Above the packed bed of a laboratory column, at least 250 mL of solvent must stand ready under up to 0.5 bar of gas, and drain fully into the bed. The vessel for it joins two borosilicate 3.3 neighbours on one vertical axis, without a step in the bore: a tube end 32 mm outside and 27 mm inside below, and a socket foot 28.5 mm outside and 22.5 mm inside, 99 mm higher. It may be 95 mm wide, the user must see the level, the solvents include acetone and dichloromethane, and the yearly need is 3,000.

Gas pressure rules out flat ends: a 2 mm disc across an 81 mm bore would see 0.75 × 0.05 × 40.5² / 2² = 15 MPa, above the 7 MPa usually allowed for this glass. A sphere of the same wall sees 0.5 MPa.

For 250 mL a sphere must be 78 mm inside. I make it 81 mm, 85 mm outside, and with its drawn-down ends it holds about 280 mL below the neck. It is blown from borosilicate 3.3 tube on the glass lathe, so corners are rounded and the wall is kept near 2 mm.

Below, the bulb runs as a cone over a small rolled shoulder to the tube, and the inside slopes all the way, so no solvent is held back. The wall grows to 2.5 mm at the lower seam and 3 mm at the upper one, matching the neighbours. Towards the socket the bore closes gently over the last 7 mm.

CAD program (FreeCAD, mm):

```python
"""Reservoir, with its origin at the bulb's centre, 42.5 mm above the lower seam.

SEAM_Z, BULB_Z, COLLAR_Z and SOCKET_Z are heights above the tip of the whole column, where it drips.
"""

import FreeCAD as App
import Part
from FreeCAD import Vector
from math import acos, atan2, cos, hypot, sin, tan

SEAM_Z = 284
BULB_Z, COLLAR_Z, SOCKET_Z = 326.5, 372, 383
NS_D = 24
NS_TAPER = 1 / 10
LEAD_IN = 0.5
SOCKET_L = 44
SOCKET_FOOT_D = 28.5
TAPER_END, FOOT_WALL, THINNING_L = 3, 3, 7  # under the taper the wall thins gently, through the seal, to the neck's
BULB_D, NECK_D, COLLAR_D, SEAM_D = 85, 32.5, 35, 32
HEEL_D, HEEL_H = 42.5, 5.4  # the rolled shoulder where the bulb is drawn down to the tube
BULB_WALL = 2
TUBE_WALL = 2.5
BLEND_R, EASE_R = 3, 20  # blends at steps, and at slight changes of slope


def socket_r(z):
    """Radius of the socket's 1:10 taper."""
    return (NS_D - (SOCKET_L - z) * NS_TAPER) / 2


def tangent(radius, r, z):
    """Where the line from (r, z) touches a sphere about the origin, on the equator's side."""
    turn = acos(radius / hypot(r, z))
    angle = atan2(z, r) + (turn if z < 0 else -turn)
    return radius * cos(angle), radius * sin(angle)


SOCKET_IN = [(SOCKET_FOOT_D / 2 - FOOT_WALL, 0), (socket_r(TAPER_END), TAPER_END, BLEND_R),
             (socket_r(SOCKET_L - LEAD_IN), SOCKET_L - LEAD_IN), (NS_D / 2 + LEAD_IN, SOCKET_L)]
FOOT, COLLAR, NECK = SEAM_Z - BULB_Z, COLLAR_Z - BULB_Z, SOCKET_Z - BULB_Z
BULB_HEEL, BULB_SHOULDER = (HEEL_D / 2, FOOT + HEEL_H), (COLLAR_D / 2, COLLAR - 6.5)
BULB_OUT = [(SEAM_D / 2, FOOT), (SEAM_D / 2, FOOT + 1.5, BULB_WALL), (HEEL_D / 2 - 1, FOOT + 3, BLEND_R), (*BULB_HEEL, BLEND_R),
            tangent(BULB_D / 2, *BULB_HEEL), (*tangent(BULB_D / 2, *BULB_SHOULDER), BULB_D / 2, 0), (*BULB_SHOULDER, BLEND_R),
            (COLLAR_D / 2, COLLAR - 1, BLEND_R), (NECK_D / 2, COLLAR + 1, BLEND_R),
            (NECK_D / 2, NECK - 3.5, BLEND_R), (SOCKET_FOOT_D / 2, NECK - 1.2, BULB_WALL), (SOCKET_FOOT_D / 2, NECK)]
ROOM_R = BULB_D / 2 - BULB_WALL
ROOM_KNEE, ROOM_SHOULDER = (SEAM_D / 2 - TUBE_WALL, FOOT + 2.3), (COLLAR_D / 2 - BULB_WALL, COLLAR - 7.5)
BULB_IN = [(ROOM_KNEE[0], FOOT), (*ROOM_KNEE, 2 * BULB_WALL), tangent(ROOM_R, *ROOM_KNEE),
           (*tangent(ROOM_R, *ROOM_SHOULDER), ROOM_R, 0), (*ROOM_SHOULDER, BLEND_R + BULB_WALL),
           (NECK_D / 2 - BULB_WALL, NECK - THINNING_L, EASE_R), (SOCKET_IN[0][0], NECK)]


def half_section(profile):
    """The face between a profile and its axis."""
    points = [(0, profile[0][1]), *profile, (0, profile[-1][1])]
    first = start = Vector(0, 0, points[0][1])
    edges = []
    for a, p, b in zip(points, points[1:], points[2:] + points[:1]):
        corner = Vector(p[0], 0, p[1])
        if len(p) == 4:
            edges.append(Part.Arc(start, Vector(p[2], 0, p[3]), corner).toShape())
            start = corner
        elif len(p) == 3:
            radius = p[2]
            back = (Vector(a[0], 0, a[1]) - corner).normalize()
            ahead = (Vector(b[0], 0, b[1]) - corner).normalize()
            half_angle = back.getAngle(ahead) / 2
            reach = radius / tan(half_angle)
            middle = corner + (back + ahead).normalize() * (radius / sin(half_angle) - radius)
            arc_start, arc_end = corner + back * reach, corner + ahead * reach
            edges.append(Part.LineSegment(start, arc_start).toShape())
            edges.append(Part.Arc(arc_start, middle, arc_end).toShape())
            start = arc_end
        else:
            edges.append(Part.LineSegment(start, corner).toShape())
            start = corner
    edges.append(Part.LineSegment(start, first).toShape())
    return Part.Face(Part.Wire(edges))


bulb = half_section(BULB_OUT).revolve(Vector(0, 0, 0), Vector(0, 0, 1), 360)
room = half_section(BULB_IN).revolve(Vector(0, 0, 0), Vector(0, 0, 1), 360)
reservoir = bulb.cut(room)

result = reservoir
Part.show(result)
```
